- What the user pulls forward, with finger and thumb, to lock a router's spindle for a bit change.
- Datum: spindle axis; x forward, z up from the underside of the steel lock plate.
- The plate's upright tab has its front face at x 18.5. It is 8 mm wide, with an M2 thread at z 15.3.
- The grip shows through an opening in the nose cover, whose plan is 52.6 mm wide with its front at x 23.5 and corners of 25 mm radius.
- The opening wraps round the nose from x −5.25 on both sides. It spans z 8.25 to 20.45 at the sides and z 11.55 to 20.45 in front, where y is within ±21.
- Motor posts inside reach y ±22 between x −7.5 and 7.5.
- Stroke 2.5 mm forward, against 7 to 11 N.
- Visible part, wood dust; 50,000 a year.

Finger and thumb reach the nose from both sides, so the grip is a U-shaped band that follows the cover's curve and keeps 0.25 mm from the opening's upper and rear edges. The wall is about 2 mm, which keeps it just clear of the motor posts' front corners. Its lower edge steps up 3.3 mm toward the front, about 5 mm behind the opening's own step, which leaves room for the stroke.

The pull is forward. Three upright ribs on each side stand about 0.7 to 1.3 mm proud across that direction, so the fingers do not slip.

Behind the nose a 9 mm wide pad meets the plate's tab. One M2 screw goes in from the front, with its head sunk in a 4.6 mm hole and 3 mm of plastic under it. With a 5 mm screw, 2 mm is left for the thread in the tab.

Glass-filled nylon keeps the long arms stiff. Injection moulding forms the band along z, and one side core makes the screw hole.

CAD program (OpenSCAD, mm):

```openscad
// Lock grip. The origin lies on the spindle's axis, 64.5 mm below the underside of the lock plate.

$fn = 96;

LOCK_T = 2;
LOCK_TAB = 16.5;
LOCK_SCREW_Z = 79.8;
LOCK_SCREW_D = 2;
COVER_NOSE = 23.5;
COVER_HALF = 26.3;
COVER_R = 25;
COVER_WALL = 2;
BAND_BACK = -5;
BAND_Z = 73;
BAND_STEP = 76.3;
BAND_TOP = 84.7;

height = BAND_TOP - BAND_Z;
eps = 0.01;

// The nose cover and what follows its curve; it narrows upwards by the draft.
module nose(inset, back, h, draft) {
    r = COVER_R - inset;
    hull()
        for (x = [back, COVER_NOSE - COVER_R], way = [-1, 1])
            translate([x, way * (COVER_HALF - COVER_R), 0])
                cylinder(h = h, r1 = r, r2 = r - h * tan(draft), $fn = 192);
}

// A block centred on the origin; it narrows upwards by the draft.
module block(w, d, h, draft) {
    inset = 2 * h * tan(draft);
    linear_extrude(height = h, scale = [1 - inset / w, 1 - inset / d])
        square([w, d], center = true);
}

// Hangs its children from the top of the band.
module from_top() {
    translate([0, 0, BAND_TOP]) mirror([0, 0, 1]) children();
}

module band_outline() {
    polygon([
        [BAND_BACK + 0.3, BAND_Z], [6, BAND_Z], [9, BAND_STEP],
        [30, BAND_STEP], [30, BAND_TOP], [BAND_BACK, BAND_TOP]
    ]);
}

module lock_screw_hole() {
    seat = LOCK_TAB + LOCK_T + 3;
    translate([seat - 4, 0, LOCK_SCREW_Z]) rotate([0, 90, 0])
        cylinder(h = 4 + eps, d = LOCK_SCREW_D + 0.3);
    translate([seat, 0, LOCK_SCREW_Z]) rotate([0, 90, 0])
        cylinder(h = 40, d = 4.6);
}

module lock_tab() {
    x0 = LOCK_TAB + LOCK_T;
    x1 = COVER_NOSE - 1;
    from_top() translate([(x0 + x1) / 2, 0, 0])
        block(x1 - x0, 9, BAND_TOP - BAND_STEP + eps, 0.6);
}

module grip_ribs() {
    for (way = [-1, 1], x = [-2.5, 0.7, 3.9])
        from_top() translate([x, way * (COVER_HALF - 0.4), 0])
            block(1.6, 2.2, height - 1, 1.5);
}

difference() {
    intersection() {
        union() {
            difference() {
                from_top() nose(0, BAND_BACK - 2, height + eps, 1);
                translate([0, 0, BAND_Z - 2 * eps])
                    nose(COVER_WALL, BAND_BACK - 4, height + 4 * eps, 1);
            }
            lock_tab();
            grip_ribs();
        }
        rotate([90, 0, 0])
            linear_extrude(height = 60, center = true) band_outline();
    }
    lock_screw_hole();
}
```
